- Closes the gear room behind a robot's elbow and carries three wrist motors.
- Datum: the common shaft axis at the housing's joint face; y across, z up.
- The face is bounded by (-123, -93), (-18, -93), (-17, -66), (132, -66), (132, 39), (39, 133), (-67, 133), (-123, 13).
- M6 threads: (-76, 62), (-84, 34), (64, 78), (86, 54), (25, -58), (-22, -64), (-115, -10), (16, 125), (124, 17). 6 mm pins: round at (-62, 34), diamond at (52, 58).
- Motor axes 81 mm from the datum, at 350, 210 and 100°; pinions 64, 64 and 80 mm across pass through.
- Each motor: 7.4 kg, 95 mm spigot 3 mm high, four M6 on 115 mm. An O-ring of 88 mm mean diameter seals on the spigot's face.
- Motor flanges lie 22 mm behind the joint.
- Grease inside, IP54; flange sealant in the joint with the housing.
- 400 a year.

Three gear meshes depend on where this plate puts the motors, so their seats and its pin holes are cut in one set-up, and the outline with them. Two 6 mm pin holes place the plate on the housing. A casting would need the same cuts; 6061-T6 plate needs no pattern and machines fast.

The plate fills the 22 mm between joint and motors. That depth holds blind M6 threads, 14 mm long, with solid metal still between them and the grease: the drill's point stops about 3.5 mm short.

Each motor has a 95 mm recess, 3 mm deep. The ways behind are 66, 66 and 82 mm, 1 mm clear of the pinions all round, so a motor comes out with its pinion on. Even the 82 mm way leaves a flat ring for the O-ring. Nine M6 screws are sunk 10 mm deep.

CAD program (build123d, mm):

```python
"""Motor plate. x and y are the brief's y and z; z runs along the shafts toward the gear room, with the motors' flanges at 20 and the housing's joint face at 42."""

import math
from collections import namedtuple
from build123d import *

X, Y, Z = Vector(1, 0, 0), Vector(0, 1, 0), Vector(0, 0, 1)
WORLD = Location()
PITCH = {3: 0.5, 4: 0.7, 5: 0.8, 6: 1, 8: 1.25, 10: 1.5, 12: 1.75, 16: 2, 20: 2.5}
CLEAR = {3: 3.4, 4: 4.5, 5: 5.5, 6: 6.6, 8: 9, 10: 11, 12: 13.5, 16: 17.5, 20: 22}
SINK = {4: 8, 5: 10, 6: 11, 8: 15, 10: 18, 12: 20, 16: 26}  # counterbores
POINT = math.tan(math.radians(31)) / 2  # a drill's point, in diameters
Key = namedtuple("Key", "wide high long shaft hub edge")  # DIN 6885 A, and its depths in shaft and hub
KEY_8 = Key(8, 7, 32, 4, 3.3, 0.3)
MODULE = 2


def polar(r, angle, centre=(0, 0)):
    return centre[0] + r * math.cos(math.radians(angle)), centre[1] + r * math.sin(math.radians(angle))


def circle_of(d, count, first=0, centre=(0, 0)):
    return [polar(d / 2, first + 360 * k / count, centre) for k in range(count)]


def on(at, way, across=None):
    """A frame at a point, with its z along way."""
    return Location(Plane(at, x_dir=across or (X if abs(Vector(way).X) < 0.7 else Y), z_dir=way))


def level(z):
    return Plane.XY.offset(z)


def joined(arcs):
    """The face inside a round of arcs (start, middle, end) or corners, joined by straight lines."""
    edges = []
    for arc, following in zip(arcs, arcs[1:] + arcs[:1]):
        gap = (following[0] - arc[-1]).length > 1e-6
        if len(arc) == 3:
            edges.append(Edge.make_three_point_arc(arc[0], arc[1], arc[2] if gap else following[0]))
        if gap:
            edges.append(Edge.make_line(arc[-1], following[0]))
    face = Face(Wire(edges))
    way = math.copysign(1, face.normal_at().Z)
    face = face if way > 0 else -face
    face.arcs = arcs if way > 0 else [arc[::-1] for arc in arcs[::-1]]
    return face


def shrunk(sketch, by):
    """The same outline, drawn further in all round."""
    arcs, inner = sketch.arcs, []
    for k, arc in enumerate(arcs):
        if len(arc) == 3:
            centre = Edge.make_three_point_arc(*arc).arc_center
            way = math.copysign(by, (arc[1] - arc[0]).cross(arc[2] - arc[1]).Z)
            inner.append(tuple(p + (centre - p).normalized() * way for p in arc))
        else:
            a, b = (Z.cross(run).normalized() for run in (arc[0] - arcs[k - 1][-1], arcs[(k + 1) % len(arcs)][0] - arc[0]))
            inner.append((arc[0] + (a + b) * (by / (1 + a.dot(b))),))
    return joined(inner)


def rounded(corners):
    """A polygon of (x, y) or (x, y, corner radius); a negative radius is a chamfer."""
    spots, arcs = [Vector(c[0], c[1]) for c in corners], []
    for k, (spot, corner) in enumerate(zip(spots, corners)):
        r = corner[2] if len(corner) > 2 else 0
        back, ahead = (spots[k - 1] - spot).normalized(), (spots[(k + 1) % len(spots)] - spot).normalized()
        half = math.radians(back.get_angle(ahead)) / 2
        if r > 0:
            arcs.append((spot + back * (r / math.tan(half)), spot + (back + ahead).normalized() * (r / math.sin(half) - r), spot + ahead * (r / math.tan(half))))
        else:
            arcs += [(spot - back * r,), (spot - ahead * r,)] if r else [(spot,)]
    return joined(arcs)


def half_section(profile):
    """The face to revolve about z, from (diameter, z) or (diameter, z, radius or -chamfer)."""
    return Plane.XZ * rounded([(c[0] / 2, *c[1:]) for c in profile])


def pad(plane, sketch, depth, draft=0, edge=0, mode=Mode.ADD):
    """Extrudes a sketch from a plane, with draft, and rounds its far edge."""
    if draft:
        top = Pos(0, 0, abs(depth)) * shrunk(sketch, abs(depth) * math.tan(math.radians(draft)))
        solid = Solid.make_loft([sketch.outer_wire(), top.outer_wire()], ruled=True)
    else:
        solid = Solid.extrude(sketch, Z * abs(depth))
    if edge:
        solid = solid.fillet(edge, solid.faces().sort_by(Axis.Z)[-1].edges())
    add(plane * (solid if depth > 0 else solid.mirror(Plane.XY)), mode=mode)


def turn(profile, place=WORLD, mode=Mode.ADD):
    """Revolves a profile about the z of a frame."""
    revolve(place * half_section(profile), Axis(place.position, Plane(place).z_dir), mode=mode)


def bore(steps, place=WORLD):
    """Cuts a stepped bore: (diameter, z) along its wall."""
    turn([(0, steps[0][1]), *steps, (0, steps[-1][1])], place, Mode.SUBTRACT)


Holes = namedtuple("Holes", "spots way d depth tap thread pitch sink ream", defaults=(0, 0, 0, None, False))


def spots_on(plane, points):
    return [plane.from_local_coords(tuple(p)) for p in points]


def tapped(plane, points, way, size, thread, depth=None, pitch=None):
    pitch = pitch or PITCH[size]
    return Holes(spots_on(plane, points), way, round(size - pitch, 1), depth or thread + 3 * pitch, size, thread, pitch)


def drilled(plane, points, way, d, depth, sink=None):
    """Plain holes; sink is a counterbore's diameter and depth."""
    return Holes(spots_on(plane, points), way, d, depth, sink=sink)


def reamed(plane, points, way, d, depth):
    return Holes(spots_on(plane, points), way, d, depth, ream=True)


def drill(*tables):
    """Cuts tables of holes; threads are plain, at their major diameter."""
    for t in tables:
        mouth = [(t.tap, 0), (t.tap, t.thread), (t.d, t.thread)] if t.tap else [(t.sink[0], 0), t.sink, (t.d, t.sink[1])] if t.sink else [(t.d, 0)]
        floor = [(t.d, t.depth), (t.d - 0.5, t.depth)] if t.ream and t.d > 13 else [(t.d, t.depth)]  # a large reamer follows a drill 0.5 smaller
        tool = Solid.revolve(half_section([(0, 0), *mouth, *floor, (0, t.depth + POINT * floor[-1][0])]), 360, Axis.Z)
        add([on(spot, t.way) * tool for spot in t.spots], mode=Mode.SUBTRACT)


Motor = namedtuple("Motor", "flange plate body length total spigot pcd screw shaft reach key key_at stator rotor stack seal")
WRIST_MOTOR = Motor(100, 10, 96, 150, 205, 95, 115, 6, 24, 45, KEY_8, 25, 86, 50, (-106, -14), 88)  # 100 frame: 95 spigot, 115 circle
MOTOR_SPIGOT = 3


def motor_screws(m):
    return circle_of(m.pcd, 4, 45)


shifted = lambda points, by: [(x + by[0], y + by[1]) for x, y in points]
FIRST_TEETH = {"J4": (51, 30), "J5": (51, 30), "J6": (43, 38)}  # wheel and pinion
MOTOR_PLANE = 20
GEAR_BOX_BACK = 42
WRIST_MOTORS = {joint: polar(MODULE * sum(FIRST_TEETH[joint]) / 2, angle) for joint, angle in (("J4", 350), ("J5", 210), ("J6", 100))}  # the brief's y and z, from the common shaft axis
GEAR_BOX_NEAR, GEAR_BOX_FAR = -123, 132
GEAR_BOX = [(GEAR_BOX_NEAR, -93, 12), (-18, -93, 8), (-17, -66, 8), (GEAR_BOX_FAR, -66, 12), (GEAR_BOX_FAR, 39, 12), (39, 133, 12), (-67, 133, 12), (GEAR_BOX_NEAR, 13, 12)]
PINION_WAYS = {joint: MODULE * (teeth + 2) + 2 for joint, (_, teeth) in FIRST_TEETH.items()}  # through the motor plate
MOTOR_PLATE_SCREWS = [(-76, 62), (-84, 34), (64, 78), (86, 54), (25, -58), (-22, -64), (-115, -10), (16, 125), (124, 17)]  # all clear of the motors' recesses
MOTOR_PLATE_DOWEL, MOTOR_PLATE_DOWELS = 6, [(-62, 34), (52, 58)]
MOTOR_PLATE_HOLES = dict(
    screws=drilled(level(MOTOR_PLANE), MOTOR_PLATE_SCREWS, Z, CLEAR[6], GEAR_BOX_BACK - MOTOR_PLANE + 1, (SINK[6], 10)),
    dowels=reamed(level(MOTOR_PLANE), MOTOR_PLATE_DOWELS, Z, MOTOR_PLATE_DOWEL, GEAR_BOX_BACK - MOTOR_PLANE + 1),
    motors=tapped(level(MOTOR_PLANE), [p for at in WRIST_MOTORS.values() for p in shifted(motor_screws(WRIST_MOTOR), at)], Z, 6, 14),
)

with BuildPart() as plate:
    pad(level(MOTOR_PLANE), rounded(GEAR_BOX), GEAR_BOX_BACK - MOTOR_PLANE)
    for joint, at in WRIST_MOTORS.items():
        bore([(WRIST_MOTOR.spigot, MOTOR_PLANE), (WRIST_MOTOR.spigot, MOTOR_PLANE + MOTOR_SPIGOT), (PINION_WAYS[joint], MOTOR_PLANE + MOTOR_SPIGOT), (PINION_WAYS[joint], GEAR_BOX_BACK)], Pos(*at))
    drill(*MOTOR_PLATE_HOLES.values())

result = plate.part
```
